A solenoid valve pulses hot R134a gas into the inlet of a chiller's cooling coil to trim its cooling. This pipe joins the valve, below the deck, to a tee above the tank.

Coordinates in mm: x right of the cabinet's middle, y back from the front, z above the floor.

- Valve outlet: bore 6.1, mouth at (-140.1, 162, 185), facing up.
- Tee: bore 6.1, 9 deep, mouth at (-128, 316, 483), facing up.
- Deck: it fills z = 221 to 241 as far back as y = 387, and is open behind that.
- Tank lagging: its rear face is at y = 367 and its top at z = 434.
- Rear panel at y = 439, hood at z = 552.
- A 2 mm capillary rises at x = -128, y = 399. It shares 9 mm of foam with this pipe and leans on it.

Design for 20 bar and permanent, gas-tight joints. Quantity: 1,500 a year.

Valve and tee both face up, with the deck and the lagged tank between them. The pipe therefore goes back under the deck, up behind the tank and over its top. It is one 658 mm length of soft copper tube, 6 x 0.8 mm, so there is no joint between its ends.

- **Riser:** at y = 399 its near side is 9 mm behind the deck's edge and 29 mm behind the tank lagging, which leaves room for its own foam. At x = -132.2 it stands 0.2 mm from the capillary, so the two can be bound together.
- **Top run:** at z = 505 the last bend ends 10 mm above the tee, which leaves a straight end for the torch. With 9 mm of foam the pipe still clears the hood.
- **Ends:** each enters its socket by 8 mm with 0.05 mm of gap a side, right for silver brazing.
- **Bends:** four, all of 12 mm radius, for one tool.

CAD program (build123d, mm):

```python
"""Bypass line."""

from build123d import *

FIN_T = 0.2
FIN_PITCH = 3
FIN_COUNT = 101
FIN_HALF = ((FIN_COUNT - 1) * FIN_PITCH + FIN_T) / 2
TANK_Y = 231
COIL_R = 85
COIL_TOP = 465
COIL_IN = -128
COIL_Y = TANK_Y + COIL_R
RISER_Y = 399
BYPASS_X = COIL_IN - 4.2
BYPASS_TOP = 505
VALVE_L = 90
VALVE_BODY = (20, 28, 26)
HOT_TEE, COLD_TEE = Vector(VALVE_BODY[0] / 2 - FIN_HALF, 162, 90), Vector(COIL_IN, COIL_Y, COIL_TOP + 5)
VALVE_AT = HOT_TEE + (0, 0, 5)
BYPASS_LINE = (6, 0.8, 12, [VALVE_AT + (0, 0, VALVE_L - 8), (HOT_TEE.X, HOT_TEE.Y, 205), (BYPASS_X, RISER_Y, 205), (BYPASS_X, RISER_Y, BYPASS_TOP),
                            (COIL_IN, COIL_Y, BYPASS_TOP), COLD_TEE + (0, 0, 5)])


def swept(d, wall, path):
    with BuildPart() as part:
        with BuildSketch(Plane(path @ 0, z_dir=path % 0)):
            Circle(d / 2)
            Circle(d / 2 - wall, mode=Mode.SUBTRACT)
        sweep(path=path)
    return part.part


def pipe(d, wall, radius, corners):
    with BuildLine() as path:
        FilletPolyline(*corners, radius=radius)
    return swept(d, wall, path.wire())


result = pipe(*BYPASS_LINE)
```
